All plugs of a plasma source enter through its rear wall. Positions are x/z in mm, right of the middle and up from the lower port's face; the outer face is at y = -226.5.

- Side plates 169 mm apart have M4 holes 11 mm inside that face, at z = 74.2 and 188.2. Cover lips end at z = 51 and 213.
- Power inlet at 0/176: opening 82 x 35, flange 113 x 43 outside, four M4 on 103 x 32. Plugging in pushes 150 N; the cable pulls 100 N down.
- D connectors, rear-mounted: 25 pins at 38/68, jack screws 47 apart; 9 pins at 38/90, 25 apart.
- 8 mm lamps at 20/110, 38/110, 56/110.
- A 60 mm fan inside at -38/90, M4 on 50 x 50, blows in. Some air leaves here too, past live parts.
- The shut panel presses a switch plunger at 79/58 to y = -225.
- It must be earthed. The side plates are earthed, but powder-coated; a toothed washer under the head of each M4 screw bites through to their metal.
- Quantity: 400 a year.

The plug's push decides the sheet. Each side takes 75 N over the 27.6 mm from the inlet's flange to the panel's edge. Counting only the flange's 43 mm of height, 1.52 mm sheet sees 75 x 27.6 x 6 / (43 x 1.52²) = 125 MPa, and 5052-H32 yields near 190 MPa.

A laser cuts all openings in one pass, and only the two side flanges are folded. Each is 18 mm deep and holds two M4 clinch nuts, which also earth the panel. The upper nut lies 12 mm from the inlet's level, close to the load. Black powder covers the sheet.

The panel is 168.2 x 160.4 mm, with 0.4 mm to each side plate and 0.8 mm to each lip. Its inner face presses the switch.

Seven slots, 4 mm wide and shorter towards the sides, follow the fan's round mouth. Sixteen slots at z = 137 let air out. They are only 2.4 mm wide, so a 2.5 mm wire can't pass through them to the live parts.

CAD program (FreeCAD, mm):

```python
"""Rear panel."""

import FreeCAD as App
import Part
from FreeCAD import Vector

HEIGHT = 256
CLEAR = {3: 3.4, 4: 4.5, 5: 5.5, 6: 6.6}
SIDE_X = 84.5
SHEET, SHEET_R, FLANGE, NUT_DEPTH, CLINCH_D = 1.52, 1.52, 18, 11, 5.4
BEND = SHEET_R + SHEET
COVER_X = SIDE_X - 0.4  # leaves room for the bends' scatter and two coats of powder
REAR_Y = -226.5
FLOOR_Z = 31
LIP = 20
STEP = 8  # the top cover stands this much higher at its rear end
DECK_Z = HEIGHT - FLOOR_Z
SEAM = 0.4
REAR_PANEL = (DECK_Z + STEP - LIP - 2 * SEAM, FLOOR_Z + LIP + 2 * SEAM)  # top and bottom
REAR_FLANGES = [24, 138]  # clinch nuts, down from the top
INLET_Z = 176
INLET_CUT, INLET_HOLES = (82, 35), [(x, y) for x in (-51.5, 51.5) for y in (-16, 16)]
FAN_AT = (-38, 90)
FAN_HOLES = [(x, y) for x in (-25, 25) for y in (-25, 25)]
DSUBS = [((38, 68), 47, 42.5), ((38, 90), 25, 20.5)]  # D connectors, 25 and 9 pins: place, jack screws, rear-mount opening
DSUB_W = 11.4
JACK_HOLE = 3.1
LAMP_D = 8
LAMPS_AT = [(x, 110) for x in (20, 38, 56)]  # ready, plasma on, fault
VENTS = [(5 * k, 137, 20, 2.4) for k in range(-2, 14)] + [(FAN_AT[0] + 6 * k, FAN_AT[1], 52 - 2 * k * k, 4) for k in range(-3, 4)]


def bent_block(inset, radius):
    """A block inside the panel's outer faces, with its two upright rear edges rounded."""
    top, bottom = REAR_PANEL
    x, y = COVER_X - inset, REAR_Y + inset
    block = Part.makeBox(2 * x, FLANGE - inset, top - bottom, Vector(-x, y, bottom))
    edges = [e for e in block.Edges if e.BoundBox.ZLength > 1 and abs(e.CenterOfMass.y - y) < 0.01]
    return block.makeFillet(radius, edges)


def folded(flanges):
    """A sheet with side flanges for clinch nuts."""
    sheet = bent_block(0, BEND).cut(bent_block(SHEET, SHEET_R))
    holes = [
        Part.makeCylinder(CLINCH_D / 2, 2 * COVER_X, Vector(-COVER_X, REAR_Y + NUT_DEPTH, REAR_PANEL[0] - screw), Vector(1, 0, 0))
        for screw in flanges
    ]
    return sheet.cut(holes)


def round_hole(x, z, radius):
    return Part.makeCylinder(radius, SHEET, Vector(x, REAR_Y, z), Vector(0, 1, 0))


def rounded_opening(x, z, width, height, radius):
    box = Part.makeBox(width, SHEET, height, Vector(x - width / 2, REAR_Y, z - height / 2))
    return box.makeFillet(radius, [e for e in box.Edges if e.BoundBox.YLength > SHEET / 2])


def upright_slot(x, z, length, width):
    r = width / 2
    h = length / 2 - r
    a, b = Vector(x - r, REAR_Y, z - h), Vector(x - r, REAR_Y, z + h)
    c, d = Vector(x + r, REAR_Y, z + h), Vector(x + r, REAR_Y, z - h)
    wire = Part.Wire([
        Part.LineSegment(a, b).toShape(),
        Part.Arc(b, Vector(x, REAR_Y, z + h + r), c).toShape(),
        Part.LineSegment(c, d).toShape(),
        Part.Arc(d, Vector(x, REAR_Y, z - h - r), a).toShape(),
    ])
    return Part.Face(wire).extrude(Vector(0, SHEET, 0))


def panel_openings():
    """For inlet, fan, D connectors, lamps and vents"""
    openings = [rounded_opening(0, INLET_Z, *INLET_CUT, 2)]
    openings += [round_hole(x, INLET_Z + z, CLEAR[4] / 2) for x, z in INLET_HOLES]
    openings += [round_hole(FAN_AT[0] + x, FAN_AT[1] + z, CLEAR[4] / 2) for x, z in FAN_HOLES]
    for (x, z), jacks, opening in DSUBS:
        openings.append(rounded_opening(x, z, opening, DSUB_W, 2))
        openings += [round_hole(x + side * jacks / 2, z, JACK_HOLE / 2) for side in (-1, 1)]
    openings += [round_hole(x, z, LAMP_D / 2 + 0.2) for x, z in LAMPS_AT]
    openings += [upright_slot(*vent) for vent in VENTS]
    return openings


result = folded(REAR_FLANGES).cut(panel_openings())
Part.show(result)
```
